- Body of a milling motor spindle. It slides into the machine's head and joins nose, motor and rear carrier. 300 a year.
- Datum: front face. Angles clockwise from the top, seen from the tool.
- Head: bore 202 (body h6), its face at 10.5; 12 bolts M8 on a 220 circle, from 15°.
- Nose: spigot 131.98; 12 screws M6 on 190 at 15°, 50°, 75°, then every 30°.
- Motor's cooling sleeve: seats at 20, ends at 326; 161.9 across at first, 163.9 from 37; 6 screws M5 on 147 from 0°, entered from the front. It goes in from the rear, its front O-ring 163.2 across. Water in at 41 (36°), out at 301 (216°), up to 7 bar.
- Rear carrier: face at 409, spigot 163.98, 6 screws M8 on 184 from 24°.
- Lines from end to end at radius 90: water 36° and 216°, sensor lead 0°, air 60°.
- Loads: 3 kN across and 3 kN inward, 124 ahead; 48 Nm; at standstill, up to 19 kN pulling nose and rear carrier apart.

Four lines must run the full 409 mm inside the wall, and that sets its thickness. With a 164 mm bore the wall is 19 mm. A 7 mm drilling at radius 90 keeps 4.5 mm to the bore and 5 mm to the floor of the ring groove near the rear end. The loads ask far less: 19 kN over some 9,000 mm² is about 2 MPa.

I turn it from hollow 42CrMo4 bar and gun drill the lines. Short cross drillings, closed by M8 plugs, lead the water inward. Each line ends in a shallow recess for an O-ring at the joints.

The bore is 162 mm at the front and 164 behind. The sleeve's front O-ring, 163.2 across, therefore passes both water ports without being cut, and is squeezed only in the last step.

A 20 mm deep web at the front centres the nose in a 132 mm bore and holds the sleeve's screws, with their heads sunk. The 202 mm outside is ground to h6. A helical groove, 5 wide and 2 deep, runs round it.

The model, in build123d:

```python
"""Housing. Z runs rearward along the axis, with the front face at Z = 124; X points to the top."""

from math import radians, tan
from typing import NamedTuple
from build123d import *

class Holes(NamedTuple):
    """Like holes round the axis, entered from the "front", the "rear" or the "rim"."""
    way: str
    r: float
    z: float
    angles: tuple
    d: float
    depth: float
    thread: tuple = ()  # diameter, pitch, depth
    bore: tuple = ()  # counterbore or spot face: diameter, depth
    aside: float = 0
    lean: float = 0  # away from the axis


class Groove(NamedTuple):
    floor: float
    mouth: float
    z: float
    width: float


def spaced(count, first=0):
    return tuple(first + k * 360 / count for k in range(count))


M6 = (6, 1)
M8 = (8, 1.25)
BODY_R = 101
FLANGE_R = 118
HOUSING_Z = 124
MOUNT_Z = 134.5
CARRIER_Z = 533
HELIX_Z, HELIX_START, HELIX_PITCH, HELIX_TURNS, HELIX_W, HELIX_DEPTH = 198, 137.5, 41, 6.75, 5, 2
HELIX_END = HELIX_Z + HELIX_PITCH * HELIX_TURNS
JACKET_R = 82
JACKET_Z = 144
REGISTER_R = 66
JACKET_TIP_R = JACKET_R - 1  # stepped, so that the front O-ring passes the ports without touching
WATER_Z = 160
WATER_OUT_Z = 425
DUCT_R = 90
CABLE_A = 0
WATER_IN_A = 36
WATER_OUT_A = 216
AIR_A = 60
WATER_A = (WATER_IN_A, WATER_OUT_A)
FACE_SEAL = 1.15  # room for a cord of 1.5
AIR_SEAL, WATER_SEAL = (9, FACE_SEAL), (11, FACE_SEAL)
SMALL_PLUG = (*M6, 11)
LARGE_PLUG = (*M8, 10.5)
BOLT_R, BOLTS = 110, spaced(12, 15)  # 12 x M8 into the machine's head
NOSE_SCREW_R, NOSE_SCREWS = 95, (15, 50, *BOLTS[2:])
JACKET_SCREW_R, JACKET_SCREWS = 73.5, spaced(6)
CARRIER_SCREW_R, CARRIER_SCREWS = 92, spaced(6, 24)
HOUSING_HOLES = {
    "bolts": Holes("front", BOLT_R, HOUSING_Z, BOLTS, 9, 11),
    "nose screws": Holes("front", NOSE_SCREW_R, HOUSING_Z, NOSE_SCREWS, 5, 18, (*M6, 15)),
    "jacket screws": Holes("front", JACKET_SCREW_R, HOUSING_Z, JACKET_SCREWS, 5.5, 21, bore=(10, 6)),
    "carrier screws": Holes("rear", CARRIER_SCREW_R, CARRIER_Z, CARRIER_SCREWS, 6.8, 20, (*M8, 16)),
    "flushing": Holes("rim", FLANGE_R, (HOUSING_Z + MOUNT_Z) / 2, (WATER_IN_A,), 5, FLANGE_R - DUCT_R, SMALL_PLUG),
    "inlet crossing": Holes("rim", BODY_R, 165, (WATER_IN_A,), 6.8, 21, LARGE_PLUG),
    "bleed": Holes("rim", BODY_R, 180, (14,), 6.8, 21, LARGE_PLUG),
    "outlet crossing": Holes("rim", BODY_R, WATER_OUT_Z, (WATER_OUT_A,), 6.8, 21, LARGE_PLUG),
    # Round ends of the helix, where the grooving tool runs out
    "helix start": Holes("rim", BODY_R, HELIX_Z, (HELIX_START,), 2, 1, bore=(HELIX_W + 1, HELIX_DEPTH + 0.2)),
    "helix end": Holes("rim", BODY_R, HELIX_END, (HELIX_START + 360 * HELIX_TURNS,), 2, 1, bore=(HELIX_W + 1, HELIX_DEPTH + 0.2)),
    "water and cable seals": Holes("front", DUCT_R, HOUSING_Z, (*WATER_A, CABLE_A), 7, 2, bore=WATER_SEAL),
    "air seal": Holes("front", DUCT_R, HOUSING_Z, (AIR_A,), 5, 5, bore=AIR_SEAL)}
HOUSING_DUCTS = {  # the probe's plug passes its duct
    "water and probe cable": Holes("rear", DUCT_R, CARRIER_Z, (*WATER_A, CABLE_A), 7, 410, bore=WATER_SEAL),
    "air": Holes("rear", DUCT_R, CARRIER_Z, (AIR_A,), 5, 410, bore=AIR_SEAL)}
HOUSING = ([(FLANGE_R, HOUSING_Z, 0.3), (FLANGE_R, MOUNT_Z, 0.5), (BODY_R, MOUNT_Z), (BODY_R, CARRIER_Z, 0.8)],
           [(REGISTER_R, HOUSING_Z, 0.8), (REGISTER_R, JACKET_Z), (JACKET_TIP_R, JACKET_Z), (JACKET_TIP_R, WATER_Z - 4),
            (JACKET_R, WATER_Z), (JACKET_R, CARRIER_Z - 4), (JACKET_R + 1, CARRIER_Z)])
HOUSING_GROOVES = [Groove(BODY_R - 2.5, BODY_R, 506, 5)]


def places(holes, sink=0):
    """Each mouth of a pattern, with Z pointing out of the metal."""
    out = {"front": Rot(180, 0, 0), "rear": Rot(0, 0, 0), "rim": Rot(0, 90, 0)}[holes.way]
    return [Rot(0, 0, a) * Pos(holes.r, holes.aside, holes.z) * Rot(0, holes.lean, 0) * out * Pos(0, 0, -sink) for a in holes.angles]


def turned(section, grooves=(), patterns=None):
    """Revolves a section with its grooves, then cuts its holes."""
    points = section[0] + section[1][::-1]
    with BuildPart() as part:
        with BuildSketch(Plane.XZ) as half:
            with BuildLine():
                Polyline([p[:2] for p in points], close=True)
            make_face()
            for r, z, size in (p for p in points if len(p) == 3):
                corner = half.vertices().sort_by_distance((r, z))[0]
                chamfer(corner, size) if size > 0 else fillet(corner, -size)
            for g in grooves:
                over = 0.1 if g.mouth > g.floor else -0.1
                with Locations(((g.floor + g.mouth + over) / 2, g.z + g.width / 2)):
                    Rectangle(abs(g.mouth + over - g.floor), g.width, mode=Mode.SUBTRACT)
        revolve(axis=Axis.Z)
        drill(patterns or {})
    return part.part


def drill(patterns):
    """Cuts hole patterns in the part that is being built; blind holes end in the drill's point."""
    down = (Align.CENTER, Align.CENTER, Align.MAX)
    for holes in patterns.values():
        with BuildPart(mode=Mode.PRIVATE) as tool:
            Cylinder(holes.d / 2, holes.depth, align=down)
            with Locations((0, 0, -holes.depth)):
                Cone(0, holes.d / 2, holes.d / 2 * tan(radians(31)), align=down)
            for step in filter(None, (holes.thread, holes.bore)):
                Cylinder(step[0] / 2, step[-1], align=down)
        with Locations(*places(holes)):
            add(tool.part, mode=Mode.SUBTRACT)


def helix_groove():
    """The helical groove round the body, in quarter turns."""
    floor = BODY_R - HELIX_DEPTH
    path = Helix(HELIX_PITCH, HELIX_PITCH / 4, floor, mode=Mode.PRIVATE)
    with BuildPart() as quarter:
        with BuildSketch(Plane.XZ):
            with Locations((floor, 0)):
                Rectangle(HELIX_DEPTH + 1, HELIX_W, align=(Align.MIN, Align.CENTER))
        sweep(path=path, is_frenet=True)
    return [Rot(0, 0, HELIX_START + 90 * k) * Pos(Z=HELIX_Z + HELIX_PITCH * k / 4) * quarter.part for k in range(round(4 * HELIX_TURNS))]


tracks = helix_groove()
with BuildPart() as part:
    add(turned(HOUSING, HOUSING_GROOVES, HOUSING_HOLES | HOUSING_DUCTS))
    for track in tracks:
        add(track, mode=Mode.SUBTRACT)

result = part.part
```
